A hydraulic spool valve needs 4,000 end covers a year, two per valve; each closes a spring chamber and stops the 32 mm spool after 12 mm of travel. From the body's flat end face, the spool's 20 mm stub ends 28 mm out in neutral, and a centring spring, 49 mm outside and 71 mm long when free, starts 11 mm inside and must be held at 51 mm; round the spool axis the face has a 51 mm chamber, an O-ring recess 60.4 mm across and four M10 threads, 24.5 mm deep, at ±25.5 mm across and ±29.5 mm up. The chamber holds mineral oil at up to 250 bar, the cover may reach 70 mm out and 45 mm below the axis, and nobody should have to hold a compressed spring while fitting it.

At 250 bar the oil acts on the O-ring recess with 2,865 mm² × 25 MPa = 72 kN, or 18 kN for each of four screws. The cover is sand cast solid in ductile iron, then faced, bored and drilled.

The pocket is 51 mm across and 40 mm deep. Its floor therefore meets the spool's stub after 12 mm and holds the spring at 51 mm. With 2° of draft, the side wall thins to 8.1 mm at the floor, where the hoop stress averages 25 × 25.5 / 8.1 = 79 MPa. The wall is thick for its radius, so at the bore the stress reaches 25 × (33.6² + 25.5²) / (33.6² − 25.5²) = 93 MPa. The floor is 13 mm thick.

The corners are notched, with screw seats 43 mm from the joint. M10 x 65 screws then reach 22 mm past the joint face. The free spring touches the floor when the cover is still 20 mm away, so the threads catch 2 mm earlier and the screws do the compressing.

CAD program (CadQuery, mm):

```python
"""End cover."""

import cadquery as cq

CHAMBER_D = 51
COVER_W, COVER_H, COVER_L, COVER_R, COVER_BLEND, COVER_DRAFT = 70, 81, 53, 4, 2, 2
COVER_SCREWS = [(y, z) for y in (-25.5, 25.5) for z in (-29.5, 29.5)]
COVER_SEAT = 43
NOTCH_R = 11.5
COVER_HOLE_D = 11
COVER_SEAT_D = 18
COVER_DEPTH = 40


def cover_casting():
    """Parted at the joint face z = 0; the corners are notched for the screw heads."""
    outline = cq.Sketch().rect(COVER_W, COVER_H).vertices().fillet(COVER_R)
    notches = (
        cq.Sketch()
        .push([(y + 10 * y / abs(y), z + 10 * z / abs(z)) for y, z in COVER_SCREWS])
        .rect(2 * (NOTCH_R + 10), 2 * (NOTCH_R + 10))
        .reset()
        .vertices()
        .fillet(NOTCH_R)
        .reset()
    )
    notch_tool = (
        cq.Workplane("XY", origin=(0, 0, COVER_SEAT + 1.6))
        .placeSketch(notches)
        .extrude(COVER_L - COVER_SEAT, taper=-2 * COVER_DRAFT)
    )
    return (
        cq.Workplane("XY")
        .placeSketch(outline)
        .extrude(COVER_L, taper=COVER_DRAFT)
        .cut(notch_tool)
        .edges()
        .filter(lambda e: e.Center().z > COVER_SEAT + 3)
        .fillet(COVER_BLEND)
    )


chamber = cq.Workplane("XY").circle(CHAMBER_D / 2).extrude(COVER_DEPTH)
screw_holes = (
    cq.Workplane("XY")
    .pushPoints(COVER_SCREWS)
    .circle(COVER_HOLE_D / 2)
    .extrude(COVER_SEAT)
)
screw_seats = (
    cq.Workplane("XY", origin=(0, 0, COVER_SEAT))
    .pushPoints(COVER_SCREWS)
    .circle(COVER_SEAT_D / 2)
    .extrude(COVER_L - COVER_SEAT)
)

result = cover_casting().cut(chamber).cut(screw_holes).cut(screw_seats)
```
